An aluminium belt pulley is pressed against a shaft's collar by one M5 x 16 screw in the shaft's end, with about 5 kN; this washer spreads that force. The pulley's bore is 14 mm with a 0.5 mm chamfer and a 5 mm keyway, and the shaft ends 0.5 mm inside it. The thread in the steel shaft lies behind a 60° centre, Ø8.1 at its mouth. The washer lies in a recess Ø66 and 10 mm deep, and the screw's head, 5 mm high, may stand out by 1 mm at most. 100 a year are needed.

The force has to pass from a small screw head, across the open bore, to soft aluminium. A washer of Ø22 bears on the pulley from Ø15 to Ø21.4, about 175 mm² without the keyway, so the pressure is 5,000/175 = 29 MPa.

It spans the bore unsupported, since the shaft ends below it, so it is made 5 mm thick. With the head's 5 mm that fills the recess exactly, and nothing stands out. The screw reaches 16 − 5 − 0.5 = 10.5 mm into the shaft. The centre is wider than the thread for the first (8.1 − 5)/2/tan 30° = 2.7 mm, so 7.8 mm is in thread, about one and a half diameters, which is enough in steel.

The hole is Ø5.5. The washer is turned from free-cutting steel bar, parted off and faced, with 0.3 mm chamfers outside.

The model, in build123d:

```python
"""Pulley washer."""

from build123d import *

BREAK = 0.3
CLEARANCE = {4: 4.5, 5: 5.5, 6: 6.6, 8: 9}
INPUT_END_M = 5
PULLEY_WASHER_D, PULLEY_WASHER_T = 22, 5  # it clamps the pulley on the collar with 5 kN, which holds three times the belt's moment


def C(size):
    """A chamfered corner of a turned outline."""
    return "chamfer", size


def section(corners):
    """Half of a turned piece's section, from its corners: (diameter, z), with C() where the corner is broken."""
    with BuildSketch(Plane.XZ) as half:
        Polygon(*[(d / 2, z) for d, z, *_ in corners], align=None)
        for d, z, (kind, size) in [c for c in corners if len(c) > 2]:
            corner = half.vertices().sort_by_distance((d / 2, z, 0))[0]
            chamfer(corner, size) if kind == "chamfer" else fillet(corner, size)
    return half.sketch


def washer_section(d, thickness):
    bore = CLEARANCE[INPUT_END_M]
    return section([(bore, 0), (d, 0, C(BREAK)), (d, thickness, C(BREAK)), (bore, thickness)])


with BuildPart() as washer:
    revolve(washer_section(PULLEY_WASHER_D, PULLEY_WASHER_T), Axis.Z)

result = washer.part
```
